- Leads water under a robot vacuum's bin: from the tank to a pump, and from the pump to a mop.
- Datum: the bin's underside; x left and y rearward from the robot's centre, mm.
- Bin floor: clear ABS, 2 thick. A recess 0.5 deep can follow this part's outline.
- Tank drains, 4 across, at y 136: x −73, −8, 12 and 69. The tank has three parts: join the first two drains, and the last two, so that all run dry together.
- Pump: draws at (−2.8,152.4), delivers at (2.8,152.4), 240 ml/h.
- Water must drip at y 66, x ±24 and ±72.
- The mop plate below rises to 2.7 under the datum.
- Must not leak in years of use; 100,000 a year.

There are 2.7 mm under the bin, too little for hoses. So I use a flat plate, 3 mm thick, with channels open at the top; the bin's floor is their roof. Set 0.5 mm into the recess, it hangs 2.56 mm down with its weld, and misses the mop plate by 0.14 mm.

It is ABS like the bin, so the two can be welded all round. Beside every channel 1.7 mm of land is left for that. An ultrasonic weld, the usual one at 100,000 a year, doesn't seal reliably between flat faces. So a pointed ridge 0.3 mm high and 0.6 mm wide at its foot runs on the land round every channel, 0.85 mm from the channel's edge, to start the melt. Its section of 0.1 mm², spread over the 1.7 mm of land, lowers the plate by 0.06 mm; that takes the gap over the mop plate from 0.2 to 0.14 mm.

The channels are 1.8 mm deep over a 1.2 mm floor. Those that level the tank are 5 mm wide. The pump's are 2.4 mm, where 240 ml/h moves at only 15 mm/s. The feed runs forward between the two middle drains to a cross rail with four 1 mm outlets.

All channels face one way, so a two-plate mould is enough.

The part in CadQuery (millimetres):

```python
"""Sump. z is height above the ground; the bin's underside, the datum, lies at FLOOR_Z = 12."""

from math import atan2, degrees, hypot
import cadquery as cq

WALL = 2
BELLY_Z = 10
FLOOR_Z = BELLY_Z + WALL


def both(*points):
    """The points and their mirror images across the centre line."""
    return [(side * x, y) for x, y in points for side in (1, -1)]


PUMP_AT = (152.4, 29)
SPIGOT_X = 2.8
SPIGOTS = both((SPIGOT_X, PUMP_AT[0]))  # the pump's outlet and inlet
DRIP_Y = 66
DRIPS = [(x, DRIP_Y) for x in (-72, -24, 24, 72)]
SUMP_Y, SUMP_Z, DRAINS = 136, FLOOR_Z + 0.5, (-73, -8, 12, 69)
RIDGE_AT, RIDGE_H, RIDGE_LEAN = 0.85, 0.3, 42  # the weld's ridge: from a channel's edge to its middle, its height, and the lean of its flanks


def link(a, b, r, start, end, draft=0):
    """Two circles and the tangents between them, extruded from start to end, narrowing by the draft."""
    dx, dy = b[0] - a[0], b[1] - a[1]
    return (
        cq.Workplane("XY", origin=((a[0] + b[0]) / 2, (a[1] + b[1]) / 2, start))
        .slot2D(hypot(dx, dy) + 2 * r, 2 * r, degrees(atan2(dy, dx)))
        .extrude(end - start, taper=draft)
    )


def water_runs(more=0):
    """Under the bin: two links between the tank's three parts, a spur to the pump, and its feed to the rail of drips."""
    outlet, inlet = SPIGOTS
    links = [((a, SUMP_Y), (b, SUMP_Y), 2.5 + more) for a, b in (DRAINS[:2], DRAINS[2:])]
    runs = [((DRAINS[1], SUMP_Y), inlet), (outlet, (outlet[0], DRIP_Y + 1)), (DRIPS[0], DRIPS[-1])]  # the feed stops 1 short of the rail's middle, so that its round end doesn't graze the far wall
    return links + [(a, b, 1.2 + more) for a, b in runs]


def water_ways(more, start, end, draft=0):
    """All runs in one."""
    first, *others = [link(*run, start, end, draft) for run in water_runs(more)]
    for other in others:
        first = first.union(other)
    return first


def sump_plate(thickness):
    x0, x1 = DRAINS[1] - 4, DRAINS[2]
    y0, y1 = SUMP_Y - 4.2, PUMP_AT[0] + 3.5
    pump_end = (
        cq.Workplane("XY", origin=((x0 + x1) / 2, (y0 + y1) / 2, SUMP_Z - thickness))
        .box(x1 - x0, y1 - y0, thickness, centered=(True, True, False))
        .edges("|Z")
        .fillet(2)
    )
    return water_ways(1.7, SUMP_Z, SUMP_Z - thickness).union(pump_end)


def make_sump():  # welded under the bin, it closes the water ways
    drips = cq.Workplane("XY", origin=(0, 0, SUMP_Z)).pushPoints(DRIPS).circle(0.5).extrude(-3)
    return (
        sump_plate(3)
        # A ridge round every channel, 0.6 wide at its foot and 0.06 at its tip, which melts into the weld
        .union(water_ways(RIDGE_AT + 0.3, SUMP_Z, SUMP_Z + RIDGE_H, RIDGE_LEAN))
        .cut(water_ways(RIDGE_AT - 0.03, SUMP_Z + RIDGE_H, SUMP_Z, RIDGE_LEAN))
        .cut(water_ways(0, SUMP_Z, SUMP_Z - 1.8))
        .cut(drips)
    )


result = make_sump()
```
